This wheel is driven by one of 78 teeth, module 2, on an axis 134 mm away in a robot's wrist, and turns a Ø20 shaft with a 6 x 6 x 22 key toward the tool's reducer at 2,800 rpm. From the outer face of the shaft's bearing (20 x 47), the driving teeth reach from 5.5 to 23.5 mm, the key's middle lies at 11.5 mm, and a circlip on the shaft bears at 23.5 mm; the case round the wheel is bored to Ø122. It carries 22 N·m at the drive's peak and up to 41 when the brake closes, in grease, and 300 are needed a year.

A centre distance of 134 mm at module 2 leaves 56 teeth, with a tip diameter of 116 mm and 3 mm of room to the case. The pitch line runs at π × 0.112 m × 2,800 / 60 = 16 m/s. That speed, more than the load of 41 N·m / 0.056 m = 730 N, calls for accurate hard teeth. So it is made of 16MnCr5, hobbed, case hardened and honed to ISO grade 6 on its ground bore.

The teeth are as wide as the driver's, 18 mm. A Ø29 hub reaches 5.5 mm back to the bearing's inner ring, so bearing and circlip hold the wheel endways without a spacer. It also lengthens the bore to 23.5 mm, which takes the whole key. The keyway runs through and is broached.

The model, in CadQuery:

```python
"""Lower gear. z runs along the shaft, away from its bearing, whose outer face lies at z = 94."""

import math
import cadquery as cq

WRIST_MODULE = 2
LOWER_TEETH = 56  # the spur pair on the far side
CASE_FLOOR_Y = 96
CASE_OUT_Y = 122
CROSS_BEARINGS_Y = (46, 80)
BACKLASH = 0.05
KEY_WIDTH, KEY_HEIGHT = 6, 6
KEY_SUNK, KEY_ROOM = 3.5, 0.3
OUTER_Y = CROSS_BEARINGS_Y[1] + 14
CROSS_D = 20
HUB_R = 14.5
EDGE = 0.5

z0, z1 = CASE_FLOOR_Y + 3.5, CASE_OUT_Y - 4.5
root = WRIST_MODULE * (LOWER_TEETH / 2 - 1.25)
tip = WRIST_MODULE * (LOWER_TEETH / 2 + 1)


def polar(r, angle):
    return r * math.cos(math.radians(angle)), r * math.sin(math.radians(angle))


def half_tooth(module, teeth, r, thinner):
    """Half the angle of an involute tooth at radius r, in degrees."""
    pitch_r, pressure = module * teeth / 2, math.radians(20)
    roll = math.acos(min(1, pitch_r * math.cos(pressure) / r))
    return math.degrees((math.pi / 2 - thinner) * module / (2 * pitch_r) + math.tan(pressure) - pressure - math.tan(roll) + roll)


def tooth_gaps():
    """The ring of gaps that the hob cuts; a tooth stands on +x."""
    radii = [root + (tip - root) * k / 6 for k in range(7)]
    halves = [half_tooth(WRIST_MODULE, LOWER_TEETH, r, BACKLASH) for r in radii]
    ring = (
        cq.Workplane("XY", origin=(0, 0, z0 - 0.01))
        .circle(tip + 2)
        .moveTo(*polar(root, -halves[0]))
    )
    for k in range(LOWER_TEETH):
        middle, following = 360 * k / LOWER_TEETH, 360 * (k + 1) / LOWER_TEETH
        rising, falling = ([polar(r, middle + way * half) for r, half in zip(radii, halves)] for way in (-1, 1))
        ring = (
            ring.spline(rising[1:], includeCurrent=True)
            .threePointArc(polar(tip + 0.05, middle), falling[-1])
            .spline(falling[-2::-1], includeCurrent=True)
            .threePointArc(polar(root, (middle + following) / 2), polar(root, following - halves[0]))
        )
    return ring.close().extrude(z1 - z0 + 0.02)


# A spur wheel with a short hub on one side, its square outer edges chamfered
bore_r = CROSS_D / 2
profile = [
    (bore_r, OUTER_Y + EDGE),
    (bore_r + EDGE, OUTER_Y),
    (HUB_R - EDGE, OUTER_Y),
    (HUB_R, OUTER_Y + EDGE),
    (HUB_R, z0),
    (tip - EDGE, z0),
    (tip, z0 + EDGE),
    (tip, z1 - EDGE),
    (tip - EDGE, z1),
    (bore_r + EDGE, z1),
    (bore_r, z1 - EDGE),
]
wheel = cq.Workplane("XZ").polyline(profile).close().revolve(360, (0, 0, 0), (0, 1, 0))

# in a hub, on +x
keyway = cq.Workplane("XY", origin=(0, 0, OUTER_Y)).box(
    bore_r - KEY_SUNK + KEY_HEIGHT + KEY_ROOM, KEY_WIDTH, z1 - OUTER_Y, centered=(False, True, False)
)

result = wheel.cut(tooth_gaps()).cut(keyway)
```
